The top moving stage of a lifting mast is a steel tube, 120 wide, 200 deep and 6 thick with 12 mm outer corners, and its open upper end must receive the head that carries a jib and an arm. Two upright 12 mm plates of the head stand there, their outer faces 60 either side of the middle, from 15 to 253 behind the tube's front face, so they overhang its back. A guide rail, 20 mm square, lies against each side of the tube, its middle 48 behind the front face, and runs on up past the tube's end. The head brings up to 7 kN m of forward bending; behind, there is room to 300 from the tube's front face. Yearly need: four.

The head's plates are longer than the tube is deep, so they need a seat that reaches past its back. I close the tube with a 10 mm plate of S355, 120 x 260, laser-cut and welded all round. It overhangs the back by 60 mm, which leaves 7 mm behind the plates' feet for a weld. The tube's 12 mm rounding at the two rear corners would cut into this ledge, and each foot's outer corner would hang 1.1 mm over the edge. Those two corners have 5 mm instead, so the feet stand on the plate whole; the ledge narrows only behind their outer 5 mm, to 2 mm at the very corner.

Over the tube's depth, 7 kN m makes a pair of forces of about 35 kN. The cap needn't bend to pass them on, because the head's plates stand straight above the tube's side walls, and the load goes through its thickness. It is exactly as wide as the tube, with the same 12 mm corners in front, so the seam runs evenly along the front and both sides, and the rails can pass. But flush edges give a fillet no corner to lie in. So the cap's lower edge has a 5 mm bevel at 45°, ground after the laser, along the front and the first 200 mm of both sides: it is the seam's groove, and 7 kN m puts under 150 N/mm² on the two side seams. At the tube's back, the ledge gives a fillet its corner. Where the rails cross it, the seam is ground flush. There is one 50 mm hole in the middle of the tube's width.

The model, in build123d:

```python
"""Stage cap. y points forward, with the tube's front face at y = -135; z = 0 is the tube's upper end."""

from build123d import *

MAST_W = (318, 252, 186, 120)
MAST_FRONT = (165, 65, -35, -135)
TUBE_DEPTH = 200
TUBE_WALL = 6
TUBE_AT = (-320, 1835)
TUBE_D = 150
CAP_PLATE = 10
CAP_BEVEL = 5  # the groove for the tube's seam; 1 of the wall still bears on the cap
CAP_REAR_RADIUS = 5  # the feet of the head's plates end 7 before the rear edge, and stay whole on the cap
HIGH = (Align.CENTER, Align.CENTER, Align.MAX)
FLIP = Rot(180, 0, 0)


def level(z):
    return Pos(0, 0, z)


def spots(place, points, flip=False):
    """Places at the points of a plane, facing its way or, flipped, the other."""
    return [place * Pos(*p) * (FLIP if flip else Pos()) for p in points]


def outline(*corners):
    """A face through corners (x, y) or (x, y, radius)."""
    with BuildSketch() as sketch:
        Polygon(*[c[:2] for c in corners], align=None)
        for x, y, radius in (c for c in corners if len(c) > 2):
            fillet(sketch.vertices().sort_by_distance((x, y, 0))[0], radius)
    return sketch.sketch


def oblong(xs, ys, radius=0):
    return outline(*[(x, y, radius)[:3 if radius else 2] for x, y in ((xs[0], ys[0]), (xs[1], ys[0]), (xs[1], ys[1]), (xs[0], ys[1]))])


def raise_(face, z0, z1, place=Pos(), mode=Mode.ADD):
    """Extrudes a face from z0 to z1 of the place."""
    extrude(place * level(z0) * face, z1 - z0, dir=Plane(place).z_dir, mode=mode)


def drill(place, points, d, depth, flip=False):
    """Holes into the plane at place; flipped, they go the way that it faces."""
    with Locations(*spots(place, points, flip)):
        Cylinder(d / 2, depth, align=HIGH, mode=Mode.SUBTRACT)


def block(xs, ys, zs, radius=0, mode=Mode.ADD):
    raise_(oblong(xs, ys, radius), *zs, mode=mode)


def both(half):
    return -half, half


with BuildPart() as part:
    # over the tube, bevelled below along the front and both sides
    block(both(MAST_W[3] / 2), (MAST_FRONT[3] - TUBE_DEPTH, MAST_FRONT[3]), (0, CAP_PLATE))
    fillet(part.edges().filter_by(Axis.Z).group_by(Axis.Y)[-1], 2 * TUBE_WALL)
    chamfer(part.faces().sort_by(Axis.Z)[0].edges().sort_by(Axis.Y)[1:], CAP_BEVEL)
    # the ledge behind it
    block(both(MAST_W[3] / 2), (TUBE_AT[0] - TUBE_D / 2, MAST_FRONT[3] - TUBE_DEPTH), (0, CAP_PLATE))
    fillet(part.edges().filter_by(Axis.Z).group_by(Axis.Y)[0], CAP_REAR_RADIUS)
    drill(level(CAP_PLATE), [(0, -200)], 50, CAP_PLATE)

result = part.part
```
